We have a track sprocket on a 20 mm shaft, and a steel bracket beside it. Your part holds the shaft's two bearings and carries them on the bracket.

Datum is the bracket's outer face, with distances toward the sprocket. The bracket is 10 mm thick there, with a 28 mm hole on the shaft's axis and a flat face 60 mm wide. It can be reached from behind. The bearings are sealed, 20 × 42 × 12 mm; a collar on the shaft keeps them at 17 to 29 and 43 to 55 mm. The sprocket turns round your part with a 64 mm bore, open to 71 mm. Its hub, 36 mm across, begins at 59 mm. The shaft also runs back through the bracket.

Track pull is 1.2 kN across the shaft at 55 mm. Shaft and bearings go in and out as one unit, from the sprocket side. Two a machine, 400 a year; wet and gritty.

The sprocket's bore leaves room for a housing 60 mm across, with 2 mm of air all round. At 61 mm long it covers both bearings. It is turned from 11SMnPb30, since most of the work is boring and tapping, and nothing is welded to it.

One 42 mm bore takes both bearings from the sprocket side and keeps them in line. A shoulder at 17 mm stops the first; a 44.5 mm groove at 55 mm takes a circlip behind the second. The wall is 9 mm, or 7.75 at the groove. A 22 mm hole lets the shaft through.

A spigot, 27.7 mm across and 9 mm long, centres the housing in the bracket. Six M5 threads on a 46 mm circle take screws from behind. The pull makes 1.2 kN × 55 mm = 66 N m, about 1 kN on the hardest-loaded screw. The threaded holes end before the bearing bore begins.

CAD program (FreeCAD, mm):

```python
"""Bearing housing."""

import math
import FreeCAD as App
import Part
from FreeCAD import Vector

EDGE = 0.5  # lead-in on turned edges
BEARING_6004 = (20, 42, 12)
CIRCLIP_42 = dict(t=1.75, lug=5.9, back=4.1, hole=2.5, groove=44.5, gap=7.1, slot=1.85)  # DIN 472
M5, M6, M8, M10, M12 = 5, 6, 8, 10, 12
TAP_DRILL = {M5: 4.2, M6: 5, M8: 6.8, M10: 8.5, M12: 10.2}
SHOULDER = 2  # three of these come off the bearing's diameter, so the shoulder is 3 high
HOUSING_D, HOUSING_L = 60, 61
SPIGOT_D = 27.7
SPIGOT_L = 9
HOUSING_BORE = 22
HOUSING_SCREWS = 6
HOUSING_SCREW_R = 23
HOUSING_THREAD, HOUSING_DRILL, HOUSING_RELIEF = 11.5, 13.5, 3
SHAFT_SEATS = (17, 43)  # each bearing's face toward the bracket
SHAFT_CLAMP = SHAFT_SEATS[1] + BEARING_6004[2]


def chamfered(corners):
    """Corners (diameter, z) or (diameter, z, chamfer) of a half section, as plain points (diameter, z)."""
    points = []
    for before, (d, z, *edge), after in zip(corners[-1:] + corners[:-1], corners, corners[1:] + corners[:1]):
        if not edge:
            points.append((d, z))
            continue
        for other in (before, after):
            share = edge[0] / math.hypot((other[0] - d) / 2, other[1] - z)
            points.append((d + (other[0] - d) * share, z + (other[1] - z) * share))
    return points


def half_section(corners):
    points = [Vector(d / 2, 0, z) for d, z in chamfered(corners)]
    return Part.Face(Part.makePolygon(points + points[:1]))


def turned(corners):
    return half_section(corners).revolve(Vector(0, 0, 0), Vector(0, 0, 1), 360)


def polar(radius, degrees):
    return radius * math.cos(math.radians(degrees)), radius * math.sin(math.radians(degrees))


def circle_of(radius, count, start=0):
    return [polar(radius, start + 360 * k / count) for k in range(count)]


def drill_section(d, depth):
    """A blind hole down from z = 0, with the point of a 118 degree drill."""
    return [(0, -depth - d / 2 / math.tan(math.radians(59))), (d, -depth), (d, 0), (0, 0)]


def tapped_section(d, thread, depth):
    """A blind tapped hole down from z = 0."""
    core = TAP_DRILL[d]
    return drill_section(core, depth)[:2] + [(core, -thread), (d, -thread), (d, -EDGE), (d + 2 * EDGE, 0), (0, 0)]


HOUSING_HOLES = circle_of(HOUSING_SCREW_R, HOUSING_SCREWS)
HOUSING_SHOULDER = BEARING_6004[1] - 3 * SHOULDER
HOUSING = [(HOUSING_BORE, -SPIGOT_L, EDGE), (SPIGOT_D, -SPIGOT_L, EDGE), (SPIGOT_D, 0), (HOUSING_D, 0, EDGE), (HOUSING_D, HOUSING_L, 2 * EDGE),
           (BEARING_6004[1], HOUSING_L, 2 * EDGE), (BEARING_6004[1], SHAFT_SEATS[0]), (HOUSING_SHOULDER, SHAFT_SEATS[0]),
           (HOUSING_SHOULDER, SHAFT_SEATS[0] - HOUSING_RELIEF), (HOUSING_BORE, SHAFT_SEATS[0] - HOUSING_RELIEF)]

housing = turned(HOUSING)
housing = housing.cut(Part.makeCylinder(CIRCLIP_42["groove"] / 2, CIRCLIP_42["slot"], Vector(0, 0, SHAFT_CLAMP)))
hole = turned(tapped_section(M5, HOUSING_THREAD, HOUSING_DRILL)).rotated(Vector(0, 0, 0), Vector(1, 0, 0), 180)
for x, y in HOUSING_HOLES:
    housing = housing.cut(hole.translated(Vector(x, y, 0)))

result = housing
Part.show(result)
```
